- Shuts a toy's lithium battery for good, so that a child can't open it.
- Datum: top of the tray's rim, z up; x from the tray's middle to the nose.
- Tray: ABS, 56 x 22.6 mm outside, walls 1 mm. Its nose wall has a gap 7.4 mm wide for a plug.
- Room above the rim: 1.15 mm.
- Cell: ends at x -25.7, top at z -0.45.
- Circuit board: x 15.6 to 26.8, y ±10.1, top at z -4.35. Only this piece can keep it from lifting.
- A latch 7.8 mm wide hooks behind the tail edge. The pack must stay in at a pull of 20 N.
- 100,000 a year.

Welding to an ABS tray asks for ABS, and 1.15 mm of headroom sets the plate at 0.95 mm. The latch bears on the tail edge: 20 / (7.8 x 0.95) = 2.7 MPa, which is small.

Tongues under the plate do two jobs. One at the tail, 1 mm deep, fits between the tray's wall and the cell. Two at the sides reach down 4.3 mm and, once the lid is welded, stop 0.05 mm above the circuit board, so it can't lift. They keep 0.1 mm from the tray's tail and nose walls and 0.15 mm from its sides, and so place the lid before it is welded. Towards the nose this takes side tongues that run to x 26.9, just past the circuit board. If they ended with the board's hold at x 26.3, 0.7 mm short of the wall, the tail tongue would meet the cell after 0.2 mm; so the lid stops after 0.1 mm. Their corners are rounded to 0.4 mm, to clear the tray's rounded inside corners.

The seam is ultrasonic. It needs no screws or glue and can't be undone by hand. The melt sets as a small bead, 0.5 mm wide and 0.3 mm high, just inside the tray's wall. The bead is broken at the nose, where the plug goes in.

The shape given is the lid as moulded. A mould cut to the welded shape would leave nothing over the rim to melt. So in place of the bead, the moulded lid has an energy director, also 0.5 mm wide and 0.3 mm high and broken at the nose. Its middle runs 0.5 mm in from the plate's edge, over the middle of the tray's rim. As it melts, the lid sinks by 0.3 mm on to the rim.

CAD program (CadQuery, mm):

```python
"""Battery lid. The lid of the pack as moulded: an energy director runs over the middle of the tray's rim. A latch drops behind the lid's tail edge. Once welded, the top of the tray's rim is at z = LID_Z (11.85) here, not at 0"""

import math
import cadquery as cq

ABS_WALL = 0.95
CASE_WALL = 1
DRAFT = 0.6
PLAY = 0.2
BOARD_THICK = 0.8
PACK_TAIL = -28
PACK_NOSE = 28
PACK_HALF = 11.3
PACK_TOP = 12.8
LID_Z = PACK_TOP - ABS_WALL
WELD_RIDGE = (0.5, 0.3)  # width and height of the bead, and of the energy director that melts into it
GUARD_X, GUARD_Z, GUARD_SIZE = 21.2, 6.7, (11.2, 20.2)  # the protection board
GUARD_TOP = GUARD_Z + BOARD_THICK
CONNECTOR_SIZE = (6, 6.6, 3.6)


def lean(high, angle=DRAFT):
    return high * math.tan(math.radians(angle))


def about(middle, size):
    return middle - size / 2, middle + size / 2


def pad(x, y, z0, z1, taper=DRAFT, corner=0):
    """A block or pocket over the spans x and y at z0, narrowing towards z1."""
    sections = []
    for z, less in ((0, 0), (z1 - z0, lean(abs(z1 - z0), taper))):
        section = cq.Sketch().rect(abs(x[1] - x[0]) - 2 * less, abs(y[1] - y[0]) - 2 * less)
        if corner:
            section = section.vertices().fillet(corner - less).reset()
        sections.append(section.moved(cq.Location(cq.Vector(0, 0, z))))
    return cq.Workplane("XY", origin=(sum(x) / 2, sum(y) / 2, z0)).placeSketch(*sections).loft(ruled=True)


def socket_notch():
    """The opening in the pack's nose that takes the shroud of a BT2.0 plug: the craft's, or the charging lead's."""
    return pad((PACK_NOSE - 2, PACK_NOSE + 1), about(0, CONNECTOR_SIZE[1] + 4 * PLAY), GUARD_TOP - 0.2, LID_Z + 1, -DRAFT)


def lid_plate():
    half, tail, nose = PACK_HALF - CASE_WALL - 0.15, PACK_TAIL + CASE_WALL + 0.1, PACK_NOSE - CASE_WALL - 0.1
    lid = pad((PACK_TAIL, PACK_NOSE), about(0, 2 * PACK_HALF), LID_Z, PACK_TOP, 3, 1.4)
    # Tongues that locate it for welding and hold the protection board down
    lid = lid.union(pad((tail, tail + 1), about(0, 2 * half - 1), LID_Z, LID_Z - 1))
    for side in (1, -1):
        lid = lid.union(
            pad((GUARD_X - GUARD_SIZE[0] / 2 + 0.5, nose), (side * half, side * (half - 1.05)), LID_Z, GUARD_TOP + 0.05, corner=0.4)  # rounded to clear the tray's inside corners
        )
    return lid


def lid_ridge(inset, wide, high):
    """A ridge of triangular section round the lid's underside, broken at the socket; inset is its middle's distance from the edge."""
    taper = math.degrees(math.atan2(wide / 2 - 0.02, high))
    outer, inner = (
        pad((PACK_TAIL + edge, PACK_NOSE - edge), about(0, 2 * (PACK_HALF - edge)), LID_Z, LID_Z - high, way * taper, 1.7 - edge)
        for edge, way in ((inset - wide / 2, 1), (inset + wide / 2, -1))
    )
    return outer.cut(inner).cut(socket_notch())


result = lid_plate().union(lid_ridge(CASE_WALL / 2, *WELD_RIDGE))
```
